Between a delivery drone's four legs and the pizza box below them goes a frame that ties the legs together, carries the box's holders and serves as landing gear when no box is on. Measured from the craft's centre, nose towards -y, the leg soles are 10 mm long and span x = 92 to 104 mm on each side at y = ±46.7, 5 mm above the box's lid, with 2 mm chamfers along their inner and outer lower edges and M3 cross holes 8 mm higher; a swinging hook pivots on M4 thumb screws at that same height, against faces at x = ±92, y = 123.6, and a spring clip is held by two M3 studs at (±7, -83) and needs support from below out to y = -108. The box and its load pull with about 11 N, a hard landing can put 84 N on one corner, and a camera hangs over the middle to 24 mm above the lid; ten a year.

Everything bolts to upright faces or lies on flat ones, so one laser-cut, bent sheet does it: 2 mm 5052 aluminium, anodised. With 3 mm rubber feet below, it fills the 5 mm between lid and soles.

Two angle rails run under the legs, joined by a bar in front; the middle stays open under the camera. The feet sit 36 mm beyond the leg bolts, so 84 N bends a rail with 3,050 N mm. A flat 13 mm strip would see 350 MPa and yield. With a 10 mm upstand the section has about 48 mm³ and sees 64 MPa. Near the front corners the upstand ends, so the flat widens to 18 mm there and sees about 77 MPa.

The bolt holes lie level with the upstand's top edge, so lobes of 6.5 mm radius surround them. Two ears run on to the hook's pivots and take clinched M4 nuts. A beak, 32 mm wide and 18 mm long, props the clip from below.

The part in CadQuery (millimetres):

```python
"""Box carrier. z = 0 is the underside of its flat; CARRIER_Z and EYE_Z count from the hook's underside, 2 mm below the box."""

import math
import cadquery as cq

M3_CLEAR = 3.4
STUD_HOLE = 3  # for M3 self-clinching studs
POST_X = 66
LEG_Y = POST_X * math.sin(math.radians(45))
SOLE_X = 98
SOLE_W = 12
BOX = 256
BOX_H = 42
CARRIER_T, CARRIER_BEND, UPSTAND_H, LOBE_R = 2, 2, 10, 6.5
SKID_OUT, SKID_END, BAR_FRONT, BAR_ROOT, BAR_HALF = 105, 106, -90, -76, 76
BEAK, GUSSET_X, CARRIER_R = (32, 18), 112, 4  # the beak props the clip; the rails widen at the corners, where their upstands end
RUBBER_H = 3
RUBBER_AT = (99.5, 83)
CARRIER_Z = CARRIER_T + BOX_H + RUBBER_H
SKID_X = SOLE_X - SOLE_W / 2  # where an upstand bears on the legs
EYE_Z = CARRIER_Z + UPSTAND_H  # of the legs' bolts and the hook's pivot
HOOK_LEAN = 5
EAR_L = 7
CLINCH_HOLE = 5.4
CLIP_STUDS = [(x, -RUBBER_AT[1]) for x in (-7, 7)]


def polar(r, angle, center):
    """The point r from center at that angle."""
    a = math.radians(angle)
    return (center[0] + r * math.cos(a), center[1] + r * math.sin(a))


def slope(height, angle):
    return height * math.tan(math.radians(angle))


SKID_ROOT, BEND_OUT = SKID_X + CARRIER_BEND, CARRIER_BEND + CARRIER_T
UPSTAND = UPSTAND_H - BEND_OUT  # its straight part
HOOK_H = (EYE_Z - BEND_OUT) / math.cos(math.radians(HOOK_LEAN)) - slope(EAR_L, HOOK_LEAN)  # from the axis of the bend at the hook's lower end up to its pivots
HOOK_AT = cq.Location((0, BOX / 2 - CARRIER_BEND, BEND_OUT), (1, 0, 0), -HOOK_LEAN)
HOOK_Y = (HOOK_AT * cq.Location((0, -EAR_L, HOOK_H))).toTuple()[0][1]


def bend_section(workplane, root):
    """The section of a quarter bend that leaves the flat at root and turns up."""
    center = (root, BEND_OUT)
    return (
        workplane.moveTo(root, CARRIER_T)
        .threePointArc(polar(CARRIER_BEND, -45, center), (root + CARRIER_BEND, BEND_OUT))
        .lineTo(root + BEND_OUT, BEND_OUT)
        .threePointArc(polar(BEND_OUT, -45, center), (root, 0))
        .close()
    )


def carrier_plan():
    """What lies flat over the box, up to the roots of the bends."""
    beak_tip = BAR_FRONT - BEAK[1]
    half = [(BEAK[0] / 2, beak_tip), (BEAK[0] / 2, BAR_FRONT), (GUSSET_X, BAR_FRONT), (GUSSET_X, BAR_ROOT + 2 * CARRIER_R), (SKID_OUT, -LEG_Y), (SKID_OUT, SKID_END), (SKID_ROOT, SKID_END), (SKID_ROOT, BAR_ROOT)]
    return (
        cq.Workplane("XY")
        .polyline(half + [(-x, y) for x, y in half[::-1]])
        .close()
        .extrude(CARRIER_T)
        .edges("|Z")
        .filter(lambda e: abs(abs(e.Center().x) - SKID_ROOT) > 0.1)
        .fillet(CARRIER_R)
        .pushPoints(CLIP_STUDS)
        .circle(STUD_HOLE / 2)
        .cutThruAll()
    )


def skid_upstand():
    """From the end of its bend up, with a lobe at each leg and an ear for the hook."""
    legs = [(-LEG_Y, UPSTAND), (LEG_Y, UPSTAND)]
    hook = (HOOK_Y, UPSTAND)
    return (
        cq.Workplane("YZ", origin=(-SKID_X, 0, BEND_OUT))
        .moveTo(BAR_ROOT + CARRIER_R, 0)
        .lineTo(SKID_END, 0)
        .lineTo(SKID_END, UPSTAND - LOBE_R)
        .lineTo(HOOK_Y, UPSTAND - LOBE_R)
        .threePointArc(polar(LOBE_R, 45, hook), (HOOK_Y - LOBE_R, UPSTAND))
        .lineTo(BAR_ROOT + CARRIER_R, UPSTAND)
        .close()
        .extrude(CARRIER_T)
        .pushPoints(legs)
        .circle(LOBE_R)
        .extrude(CARRIER_T)
        .edges("|X")
        .filter(lambda e: abs(e.Center().z - UPSTAND_H) < 0.01 and e.Center().y < HOOK_Y)
        .fillet(2)
        .pushPoints(legs)
        .circle(M3_CLEAR / 2)
        .cutThruAll()
        .pushPoints([hook])
        .circle(CLINCH_HOLE / 2)
        .cutThruAll()
    )


skid = (
    bend_section(cq.Workplane("XZ", origin=(0, SKID_END, 0)), -SKID_ROOT)
    .extrude(SKID_END - BAR_ROOT - CARRIER_R)
    .union(skid_upstand())
)
bar = (
    bend_section(cq.Workplane("YZ"), BAR_ROOT)
    .extrude(BAR_HALF, both=True)
    .union(
        cq.Workplane("XY", origin=(0, BAR_ROOT + CARRIER_BEND + CARRIER_T / 2, BEND_OUT))
        .box(2 * BAR_HALF, CARRIER_T, UPSTAND, centered=(True, True, False))
    )
)

result = skid.union(skid.mirror("YZ")).union(bar).union(carrier_plan())
```
